Closes the front of a bread slicer below its delivery tray, and holds that tray up. Heights are from the bench, depths from the front edges of the machine's walls, widths from the centre line, in mm.

- Walls: 500 over their outsides. Each has a bracket with a tapped M4 hole at 227 either side, height 86, its face level with the wall's front edge.
- Floor sheet: underside at height 25.
- Tray: 1.5 mm sheet. Its shelf is level, underside at 109.5, and runs 100 forward. Behind, the tray climbs at 45°, its underside at height = depth + 98.9.
- Tray screws, M4: two in the shelf, 205 either side and 14 forward; one countersunk on the centre line at depth 54.8, height 153.7, whose cone stands 1 mm below the tray. Each turns into a square M4 weld nut, which is welded under this panel's hole before the panel is fitted.
- Load: 50 N at the shelf's front lip.
- Must not rust. 1,000 a year.

The tray needs holding in two directions, level in front and at 45° behind. I get both from one blank of 1.5 mm 304 sheet, laser cut and bent, without brackets.

Along the top, two flanges fold forward 28 mm under the shelf. Together they are 426 mm wide. If they took the whole 50 N at the lip, 98.5 mm out, the stress would be 4,925 / 160 = 31 MPa, so 1.5 mm is ample.

Between them a 40 mm tongue folds back up the slope to the middle screw. A 3 mm gap each side separates it from the flanges, so each can be bent on its own. Its hole is 6.8 mm, so the countersunk head seats in the tray and its cone stays free in the tongue.

The panel spans the full 500 mm, covers the walls' front edges, and reaches down to the floor's underside.

The model, in CadQuery:

```python
"""Front panel. Two flanges carry the shelf, and a tongue between them the middle of the tray."""

import math
import cadquery as cq

HALF_W = 250
SIDE_T = 4
INSIDE = HALF_W - SIDE_T
SHEET_T, SHEET_BEND = 1.5, 1.5
RUBBER_H = 25
LUG_HOLE = 19
LUG_X = INSIDE - LUG_HOLE
PANEL_SCREW_Z = 86
SLOPE, BED_Z = 45, 101
BED = cq.Plane(
    origin=(0, 0, BED_Z),
    xDir=(1, 0, 0),
    normal=(0, -math.sin(math.radians(SLOPE)), math.cos(math.radians(SLOPE))),
)
BED_HALF = 238
SHELF_Z = 111
SHELF_SCREW, TONGUE_S, TONGUE_W = (205, -14), 76, 40
FLUSH_CLEAR = 6.8


def yz(frame, a, b):
    point = frame.toWorldCoords((0, a, b))
    return point.y, point.z


def bent(section, x, length, inner, outer):
    """Bent sheet from x along X; inner and outer are the corners of its bend in the section."""
    middle = x + length / 2
    return (
        cq.Workplane("YZ", origin=(x, 0, 0))
        .polyline(section)
        .close()
        .extrude(length)
        .edges(cq.selectors.NearestToPointSelector((middle, *inner)))
        .fillet(SHEET_BEND)
        .edges(cq.selectors.NearestToPointSelector((middle, *outer)))
        .fillet(SHEET_BEND + SHEET_T)
    )


top = SHELF_Z - SHEET_T
edge = top - SHEET_T - SHEET_BEND
root = BED_Z - SHEET_T * (1 + math.sqrt(2))

# Upright sheet, with a notch for the tongue
notch = (
    cq.Workplane("XZ")
    .moveTo(0, root - 6 + 30 / 2)
    .rect(TONGUE_W + 6, 30)
    .extrude(SHEET_T)
)
panel = (
    cq.Workplane("XZ")
    .moveTo(0, (RUBBER_H + edge) / 2)
    .rect(2 * HALF_W, edge - RUBBER_H)
    .pushPoints([(-LUG_X, PANEL_SCREW_Z), (LUG_X, PANEL_SCREW_Z)])
    .circle(2.5)
    .extrude(SHEET_T)
    .cut(notch)
)

# Shelf flanges
outer = (0, top)
inner = (-SHEET_T, top - SHEET_T)
flange = bent(
    [
        (0, edge - 2),
        outer,
        (2 * SHELF_SCREW[1], top),
        (2 * SHELF_SCREW[1], top - SHEET_T),
        inner,
        (-SHEET_T, edge - 2),
    ],
    TONGUE_W / 2 + 3,
    BED_HALF - TONGUE_W / 2 - 5,
    inner,
    outer,
)
panel = panel.union(flange).union(flange.mirror("YZ"))

# Tongue under the tray
outer = (-SHEET_T, root)
inner = (0, root - SHEET_T * math.tan(math.radians(SLOPE / 2)))
tongue = bent(
    [
        yz(BED, TONGUE_S + 14, -SHEET_T),
        outer,
        (-SHEET_T, root - 8),
        (0, root - 8),
        inner,
        yz(BED, TONGUE_S + 14, -2 * SHEET_T),
    ],
    -TONGUE_W / 2,
    TONGUE_W,
    inner,
    outer,
)
panel = panel.union(tongue)

# Screw holes
shelf_holes = (
    cq.Workplane("XY", origin=(0, SHELF_SCREW[1], top))
    .rarray(2 * SHELF_SCREW[0], 1, 2, 1)
    .circle(2.5)
    .extrude(-SHEET_T)
)
tongue_hole = (
    cq.Workplane(BED)
    .workplane(offset=-SHEET_T)
    .moveTo(0, TONGUE_S)
    .circle(FLUSH_CLEAR / 2)
    .extrude(-SHEET_T)
)

result = panel.cut(shelf_holes).cut(tongue_hole)
```
